Two oil lines come down from a crane and each must feed two cylinders, one on each side of a grab. This piece splits them.

It sits on the upper edge of a 20 mm steel plate that runs lengthwise along a beam. There, 160 of length is free, and 300 of width. The plate's edge can be drilled and tapped. Take the middle of that seat as datum.

The supply lines arrive from above on G 3/8 couplings. Four hoses with G 3/8 ends leave level, two to the left and two to the right, one of each pair for closing and one for opening. A spanner must reach every end with the hoses in place. Pressure is 250 bar, flow up to 60 l/min in the closing line. Only 25 a year, outdoors.

Two separate tees in one steel block replace a cluster of fittings. At 25 a year it is sawn from S355 flat bar and milled, drilled and tapped on its three port faces.

It measures 70 × 140 × 45, with the long side on the plate. Each tee is a 10 mm way straight across, 20 above the seat, met by an inlet from the top. The tees lie 25 to each side of the middle. Their ports are 50 apart, so a spanner can turn on each, and 33 of steel remains between the G 3/8 threads. All six threads are 15 deep.

Two 11 mm holes, 114 apart, take M10 screws down into the plate's edge. They clear the ports by 18.

At 60 l/min the oil runs at 12.7 m/s in the closing inlet. That is fast, but the way is short; the loss is to be measured. The block is tumbled and zinc plated.

The model, in OpenSCAD:

```openscad
// Dividing block. Two tees in one block: the front way closes the jaws, the rear way opens them.

$fn = 96;
eps = 0.01;

G38 = 16.66;
G_TAP = 15;
OIL_D = 10;
BLOCK_L = 70;
BLOCK_W = 140;
BLOCK_H = 45;
BLOCK_LINE_Y = 25;
BLOCK_SCREW_Y = 57;
BLOCK_WAY_Z = 20;
BLOCK_SCREW_HOLE = 11;

// Drilled down from the origin
module hole(d, depth) {
    translate([0, 0, -depth])
        cylinder(d = d, h = depth + eps);
}

module block() {
    difference() {
        translate([-BLOCK_L / 2, -BLOCK_W / 2, 0])
            cube([BLOCK_L, BLOCK_W, BLOCK_H]);

        for (side = [-1, 1]) {
            // Inlet
            translate([0, side * BLOCK_LINE_Y, BLOCK_H]) {
                hole(G38, G_TAP);
                hole(OIL_D, BLOCK_H - BLOCK_WAY_Z);
            }

            // Screw hole
            translate([0, side * BLOCK_SCREW_Y, BLOCK_H])
                hole(BLOCK_SCREW_HOLE, BLOCK_H + eps);

            // Outlets, joined by one way through the block
            translate([0, side * BLOCK_LINE_Y, BLOCK_WAY_Z]) {
                for (x = [1, -1])
                    translate([x * BLOCK_L / 2, 0, 0])
                        rotate([0, 90 * x, 0])
                            hole(G38, G_TAP);
                rotate([0, 90, 0])
                    cylinder(d = OIL_D, h = BLOCK_L + 2 * eps, center = true);
            }
        }
    }
}

block();
```
